- A stepper lies on its side in the end bay of a card beam, screwed by its face to one wall of the bay. This part steadies its body against twist and droop.
- Motor: 42.3 mm square with 4 mm corner chamfers, 34 mm long, 215 g. Its lead leaves from the front.
- Datum: the motor's axis, 36 mm forward of the inside face of the beam's back.
- The bay is 54 mm wide between its walls.
- The back is bare card for 56 mm of height, centred on the axis. Glue can go there.
- The beam's front face is 29 mm forward of the axis.
- Torque: 0.26 N m at most. The body gets warm.
- One a year.

The motor needs holding above and below, with its front free for the lead. A channel open to the front does that with two folds. I laser-cut it from 3 mm card, score it from outside, fold it, fill the open scores with glue, and glue its web to the bare back. It is 48.4 mm high outside, so it fits the 56 mm opening.

The arms are 42.4 mm apart, 0.1 mm over the motor; card gives enough for that. They are 58 mm deep and end just past the motor's front face. The length is the bay's full 54 mm.

If the arms took all the torque, each would feel 0.26 N m / 34 mm = 7.6 N near a corner of the motor. At 50 mm from the web, on a strip 54 mm wide and 3 mm thick, that bends it with about 5 MPa. Solid card bears roughly 15, and the face screws take a share. But the bend is greatest at the folds, where the score leaves only 0.6 mm of card. Bare, that would see nearly 120 MPa and give way, so the glue in both scores must be hard before the motor runs.

The model, in CadQuery:

```python
"""Motor cradle.

The web's glued face lies on z = 0, and z points to the beam's front. The motor's axis runs along y, at x = 0 and z = 36.
BACK_Y and CRADLE_FRONT_Y are measured from the middle of the beam's depth, positive toward its back.
"""

import cadquery as cq

T = 3
FOLD_R = T  # each fold is scored from outside, and glue is run into the open score; the crease is drawn round
PLAY = 0.1  # of a tab or a motor in card, which gives
BEAM_D = 68
BACK_Y = BEAM_D / 2
BAY = 54  # clear length of an end bay
CRADLE_FRONT_Y = -27
MOTOR_S = 42.3  # NEMA 17
span = MOTOR_S + PLAY + 2 * T
flap = BACK_Y - T - CRADLE_FRONT_Y
y0 = -BAY / 2
y1 = BAY / 2

outside = (
    cq.Workplane("XZ", origin=(0, y1, 0))
    .rect(span, flap, centered=(True, False))
    .extrude(y1 - y0)
    .edges("|Y and <Z")
    .fillet(FOLD_R + T)
)
inside = (
    cq.Workplane("XZ", origin=(0, y1, T))
    .rect(span - 2 * T, flap, centered=(True, False))
    .extrude(y1 - y0)
    .edges("|Y and <Z")
    .fillet(FOLD_R)
)
fold = outside.cut(inside)

result = fold
```
